Two of these carry the lift chains of a stacker's mast; we need 300 a year. A BL444 leaf chain, 12 high, turns over it through 180 degrees with its middle 45 from the axis, and pulls 7.7 kN on each side. It turns on two ball bearings of 30 x 62 x 16 on a fixed journal, with a 3 mm spacer between their inner rings.

Measured from the chain's mid-plane, a 6 mm cable runs 22.5 toward the truck's centre over one of the two. It has to travel exactly as far as the chain. The journal's round body, up to 70 across, begins 18.5 on that same side. A keeper bridges the chain 53 from the axis. A moving plate stands 72 from the axis, and a finger's 25 mm must stay free there.

Chain and cable travel alike only if they bend on the same radius, so both are set to 45. The chain's tread is 78 across, and the cable's groove has its floor at 84 and is 6.5 wide. Both lie in one turned piece of C45, which serves on either side.

The groove sits where the journal's body already is. So the rim reaches over that body as a skirt with a bore of 74, which leaves 2 mm all round and a 5 mm wall under the cable.

The flanges are 94 across. They stand 8 mm above the tread, with 25 mm between them for the chain, and leave 6 to the keeper. But the chain stands 4 mm out beyond them, 51 from the axis, and with the plate at 72 it leaves only 21: the finger's 25 is missed by 4. The chain can't go further in, since its middle has to run at 45. So the mast's designer is asked to move the axis 4 toward the forks, together with the lift cylinder and both ends of the chains and of the cable. That must be done before the sheave is made. At 76 the chain leaves 25 to the plate, and the flanges leave 29. The saddle that holds the cylinder has to keep its front edge where it is, because the carriage's wiring passes close by. The sheave's own sizes suit the new place as they are. The two bearings share 15.4 kN. They press into seats of 61.98 from both ends, against a 3 mm rib that matches the spacer. The outer seat is turned from the bar and the inner one in soft jaws.

The part in FreeCAD (millimetres):

```python
"""Sheave."""

import FreeCAD as App
import Part
from FreeCAD import Vector

SIDES = (-1, 1)
SEAT_PRESS = 0.02
CHAIN_Y, CHAIN_R, CHAIN_D, SHEAVE_W, SHEAVE_RIM = 62.5, 45, 12, 35, 94  # the moving plate, 72 from the axis, leaves the chain only 21; once they stand 76 apart, the chain passes it with 25 and the rim with 29
FEED_Y, FEED_D, FEED_GROOVE, FEED_RIM = 40, 6, 6.5, 11  # the carriage's cable runs beside the near chain, in a groove of the sheave
SHEAVE_BEARING = (30, 62, 16)  # 6206
YOKE_D = 70


def turned(profile):
    """Revolves (radius, z) points about the z axis."""
    points = [Vector(r, 0, z) for r, z in profile]
    section = Part.Face(Part.makePolygon(points + points[:1]))
    return section.revolve(Vector(0, 0, 0), Vector(0, 0, 1), 360)


def sheave_profile():
    """One half, from the middle outward: the rib between the bearings, a seat, a flange, the tread."""
    seat, rib, half, tread = (SHEAVE_BEARING[1] - SEAT_PRESS) / 2, SHEAVE_W / 2 - SHEAVE_BEARING[2], SHEAVE_W / 2, CHAIN_R - CHAIN_D / 2
    return [(seat - 3, rib), (seat, rib), (seat, half - 0.5), (seat + 0.5, half), (SHEAVE_RIM / 2 - 1, half), (SHEAVE_RIM / 2, half - 1), (SHEAVE_RIM / 2, half - 5), (tread, half - 5)]


def feed_rim_profile():
    """The inner side, from the bearing's seat outward: a rim that reaches over the journal's body, and the cable's groove in it."""
    bore, r, floor, end = YOKE_D / 2 + 2, SHEAVE_RIM / 2, CHAIN_R - FEED_D / 2, -SHEAVE_W / 2 - FEED_RIM
    low, high = (FEED_Y - CHAIN_Y + s * FEED_GROOVE / 2 for s in SIDES)
    return [(bore, -SHEAVE_W / 2), (bore, end + 0.5), (bore + 0.5, end), (r - 1, end), (r, end + 1), (r, low), (floor, low), (floor, high), (r, high)]


half = sheave_profile()
inner = [(r, -z) for r, z in half]

result = turned([*half[::-1], *inner[:4], *feed_rim_profile(), *inner[-2:]])
Part.show(result)
```
